The digging head of a beach robot swings on two stub shafts. Design the bracket that carries one of them on the frame.

- It stands on a 40 × 40 mm steel cross tube. From the tube's axis, the pivot is 39 mm forward and 212 mm up.
- The stub shaft is 40 mm in diameter and already fixed to the head. The head can only be slid in level, from the front.
- A flanged bush, 52 mm outside, is then pushed in over the stub from the outer side. Its flange has three 6.6 mm holes on a 72 mm circle, at top, rear and bottom.
- Load: 2.2 kN, made up of 1.8 kN rearward and 1.2 kN upward. The head swings 11°.
- Sand and salt water reach it.
- 60 a year.

How the head goes in shapes this part. The bush seat is a 52.3 mm hole with a 42 mm slot open to the front. The 40 mm stub passes the slot; once the 52 mm bush is in, nothing can come back out. The main load pushes rearward, into the closed side.

It is laser cut from 10 mm S355. That thickness gives the bush a good seat and the three M6 screws 10 mm of thread, tapped in the plate.

Below, a notch 40.4 mm wide drops over the cross tube, with legs 34 mm down its sides. This locates the plate for welding and gives the weld two upright faces to hold the tipping moment. 1.8 kN acting 192 mm above the tube's top makes about 350 N m. The 1.2 kN upward acts 32 mm forward of the plate's middle there and adds about 40 N m. The plate is roughly 78 mm wide at that height, so the stress is just under 40 MPa. Behind the bush 22 mm is left, where the upward load gives about 65 MPa.

CAD program (build123d, mm):

```python
"""Pivot plate. X points forward and Z up, from the robot's origin: the cross tube's axis is at x = -330, z = 353.
The pivot is the upper end of the head's conveyor, which climbs rearward at 34 degrees from its lower shaft at FOOT_AT."""

import math
from functools import cache
from build123d import *

LUG_T = 10
TUBE = 40
FLOOR_Z = 373
RAIL_Z = FLOOR_Z - TUBE / 2
CRADLE_TUBE_X = (-804, -330)
CHAIN_PITCH = 12.7
SLOPE = 34
FOOT_AT = (404, 96)
BELT_SPAN = 66
BELT_L = BELT_SPAN * CHAIN_PITCH
TRUNNION_D = 40
TRUNNION_PCD = 72
BUSH_D = 52


def polar(at, length, angle):
    return at[0] + length * math.cos(math.radians(angle)), at[1] + length * math.sin(math.radians(angle))


def bolt_circle(at, pcd, angles=(45, 135, 225, 315)):
    return [polar(at, pcd / 2, a) for a in angles]


def uphill(start, along, above=0, slope=SLOPE):
    """A point measured up the conveyor's slope, and square to it."""
    return polar(polar(start, along, 180 - slope), above, 90 - slope)


def bearing_to(a, b):
    return math.degrees(math.atan2(b[1] - a[1], b[0] - a[0]))


def wrap(*wheels, grow=0):
    """The face inside a taut band round circles (x, y, r) that are listed anticlockwise."""
    pairs = list(zip(wheels, wheels[1:] + wheels[:1]))
    normals = [bearing_to(a, b) - math.degrees(math.acos((a[2] - b[2]) / math.dist(a[:2], b[:2]))) for a, b in pairs]
    edges = []
    for (a, b), start, end in zip(pairs, normals, normals[1:] + normals[:1]):
        edges.append(Edge.make_line(polar(a, a[2] + grow, start), polar(b, b[2] + grow, start)))
        edges.append(Edge.make_three_point_arc(*[polar(b, b[2] + grow, start + k * ((end - start) % 360) / 2) for k in range(3)]))
    return Face(Wire(edges))


def circles(d, centres):
    """Holes in the sketch being drawn."""
    with Locations(*centres):
        Circle(d / 2, mode=Mode.SUBTRACT)


def slot(start, end, width):
    """A slot in the sketch being drawn."""
    with Locations(((start[0] + end[0]) / 2, (start[1] + end[1]) / 2)):
        SlotCenterToCenter(math.dist(start, end), width, rotation=bearing_to(start, end), mode=Mode.SUBTRACT)


PIVOT_AT = uphill(FOOT_AT, BELT_L)
TRUNNION_ANGLES = (90, 180, 270)


@cache
def make_pivot_plate():
    x = CRADLE_TUBE_X[1]
    with BuildPart() as plate:
        with BuildSketch(Plane.XZ):
            add(wrap((x - 30, RAIL_Z - 8, 6), (x + 34, RAIL_Z - 8, 6), (*PIVOT_AT, 48)))
            with Locations((x, RAIL_Z)):  # saddle on the cross tube
                Rectangle(TUBE + 0.4, TUBE, mode=Mode.SUBTRACT)
            slot(PIVOT_AT, polar(PIVOT_AT, 80, 0), TRUNNION_D + 2)  # the head slides in from the front
            circles(BUSH_D + 0.3, [PIVOT_AT])
            circles(6, bolt_circle(PIVOT_AT, TRUNNION_PCD, TRUNNION_ANGLES))
        extrude(amount=LUG_T / 2, both=True)
    return plate.part


result = make_pivot_plate()
```
